- At the top of a pole-mounted fuse, this part supports the clamp for the incoming conductor. A copper strip beside it carries the current.
- Datum: the axis of the vertical M10 bolt that holds the top end together, and the top face of the steel hood under this part.
- The copper strip rises on the insulator side, with its near face 26.9 mm from the bolt's axis.
- The clamp's M10 bolt is horizontal, 43.5 mm above the hood, and pulls the clamp and copper strip against this part. The clamp's base is 32 mm high, and its side lugs are 40.6 mm apart.
- Both bolts are carriage bolts with 10 mm square necks, 4 mm long. Their nuts take 35 N m (vertical) and 20 N m (clamp), with no second tool to hold the bolt.
- A spring under the hood pushes it up with 110 N, 101 mm out from the vertical bolt on the side away from the insulator.
- Needed: 20,000 a year, for outdoor use from -40 to 45 °C.

The clamp needs a stiff upright beside the copper strip and a foot under the main bolt. One L-shaped strap gives both. It is S355, 4.76 mm thick, stamped in a progressive die and then galvanised.

Both holes are 11 mm square. A 10 mm square neck cannot turn in them, so a single spanner tightens each nut. The strap is thicker than the 4 mm neck, so the neck does not reach the parts behind.

The strap is 40 mm wide and fits between the clamp's lugs, which stops the clamp from turning as its nut is tightened. The upright ends 59.5 mm above the hood, level with the top of the clamp's base, so the base is backed over its full height.

The foot runs 32 mm out over the hood and backs it against the spring's push.

The inside bend radius is 6.8 mm, the least I allow for S355 of this thickness. The hole in the foot stays about 10 mm clear of the bend, so bending does not pull it out of square.

The model, in OpenSCAD:

```openscad
// Upper strap. The vertical bolt's axis is at x = y = 0, and +x points to the insulator.
// The hood's top face is at z = HOOD_TOP, so heights here are 3.49 more than above the hood.

$fn = 96;
eps = 0.01;

BOLT_SQUARE = 11;
STRAP_T = 4.76;
STRAP_R = 6.8;
STRAP_CORNER = 3;
STRAP_W = 40;
COPPER_T = 1.21;
HOOD_T = 2.28;
HOOD_TOP = COPPER_T + HOOD_T;
UPRIGHT_X = 24.5;
UPRIGHT_TOP = 63;
UPPER_FOOT = -32;
UPPER_CLAMP_Z = 47;

function arc(centre, r, from, to, steps = $fn / 4) =
    [for (i = [0 : steps])
        let (a = from + (to - from) * i / steps)
        centre + r * [cos(a), sin(a)]];

// The edge view of the bent strip, slightly long at both ends.
module band() {
    inner_x = UPRIGHT_X - STRAP_T / 2;
    inner_z = HOOD_TOP + STRAP_T;
    bend = [inner_x - STRAP_R, inner_z + STRAP_R];

    polygon(concat(
        [[UPPER_FOOT - eps, HOOD_TOP]],
        arc(bend, STRAP_R + STRAP_T, -90, 0),
        [[inner_x + STRAP_T, UPRIGHT_TOP + eps], [inner_x, UPRIGHT_TOP + eps]],
        arc(bend, STRAP_R, 0, -90),
        [[UPPER_FOOT - eps, inner_z]]
    ));
}

// The face view of a strip that runs along +x from its rounded end.
module rounded_end(length) {
    hull() {
        for (side = [-1, 1])
            translate([STRAP_CORNER, side * (STRAP_W / 2 - STRAP_CORNER)])
                circle(STRAP_CORNER);
        translate([length - 1, -STRAP_W / 2])
            square([1, STRAP_W]);
    }
}

// A bent strip with rounded ends.
module strip() {
    reach = UPRIGHT_X + STRAP_T - UPPER_FOOT;

    intersection() {
        rotate([90, 0, 0])
            linear_extrude(STRAP_W + 2, center = true)
                band();
        translate([UPPER_FOOT, 0, 0])
            linear_extrude(UPRIGHT_TOP + 1)
                rounded_end(reach);
        translate([UPPER_FOOT - 1, 0, UPRIGHT_TOP])
            rotate([0, 90, 0])
                linear_extrude(reach + 1)
                    rounded_end(UPRIGHT_TOP);
    }
}

module bolt_hole() {
    translate([-BOLT_SQUARE / 2, -BOLT_SQUARE / 2, -eps])
        cube([BOLT_SQUARE, BOLT_SQUARE, STRAP_T + 2 * eps]);
}

difference() {
    strip();
    translate([0, 0, HOOD_TOP])
        bolt_hole();
    translate([UPRIGHT_X - STRAP_T / 2, 0, UPPER_CLAMP_Z])
        rotate([0, 90, 0])
            bolt_hole();
}
```
